- Fixed half of a stiff hinge on a rice transplanter. It carries a thin side marker rod that the rider sets by hand and that must stay where it is put.
- It is fixed to a steel rack tube of 28 mm diameter, at the outermost point of a bend, where the tube runs vertically. The bend's radius is 50 mm at the tube's axis.
- The pivot axis is vertical and lies straight outboard of that point.
- On top lies the rod's flat eye, 26 mm wide with a round end and, toward the rod, a square end 24 mm from the pivot with 4 mm corners, clamped by an M8 bolt, a lock nut and a disc spring (23 mm outside, up to 1,450 N). The eye swings about 135 degrees each way from straight outboard and must pass the tube.
- The rod's tip is 174 mm from the pivot. Allow a 50 N knock there, up or down.
- Mud, rain; 200 pieces a year.

The spring needs a flat face under the whole eye, so the lug is a flat plate as wide as the eye: 26 mm, with a round end and an 8.2 mm hole. Laser-cut 5 mm S235 needs no further machining and welds straight to the tube.

The inner end is cut to the tube's 28 mm curve, with horns that reach 6 mm round it for the weld. The tube is bending there, but over 5 mm of height it strays less than 0.1 mm from a straight one.

The hole stands 24 mm from the tube's surface. The eye's round end sweeps a 13 mm radius, so 11 mm stay free there. Its square end does not fit as drawn: at 135 degrees a corner passes the bare tube by only 1 mm, and a 3 mm weld bead on top stops the eye at about 129 degrees. Before the lug is made, the hole must move out to 28 mm from the tube, on a plate 4 mm longer, which leaves 5 mm to the bare tube at 135 degrees.

A 50 N knock gives 50 x 174 = 8.7 Nm at the pivot. Across the hole 17.8 mm of width remain, with a section modulus of 74 mm³, so the stress is 118 MPa, half of yield.

The model, in OpenSCAD:

```openscad
// Marker lug. The origin is on the pivot axis, at the plate's underside; x points inboard to the tube, z up.

$fn = 96;

RACK_TUBE = [28, 2, 50];
EYE = 26;
EYE_T = 5;
EYE_REACH = 24;
EYE_R = EYE / 2 - 0.5;
PIVOT_D = 8.2;
eps = 0.01;


// The plate's outline, rounded at the pivot end.
module outline() {
    hull() {
        for (y = [-1, 1])
            translate([-EYE / 2 + EYE_R, y * (EYE / 2 - EYE_R)])
                circle(r = EYE_R);
        translate([0, -EYE / 2])
            square([EYE_REACH + 6, EYE]);
    }
}


module through(d, x = 0) {
    translate([x, 0, -eps])
        cylinder(d = d, h = EYE_T + 2 * eps);
}


difference() {
    linear_extrude(height = EYE_T)
        outline();
    through(PIVOT_D);
    through(RACK_TUBE[0], EYE_REACH + RACK_TUBE[0] / 2);  // coped to the rack's knee
}
```
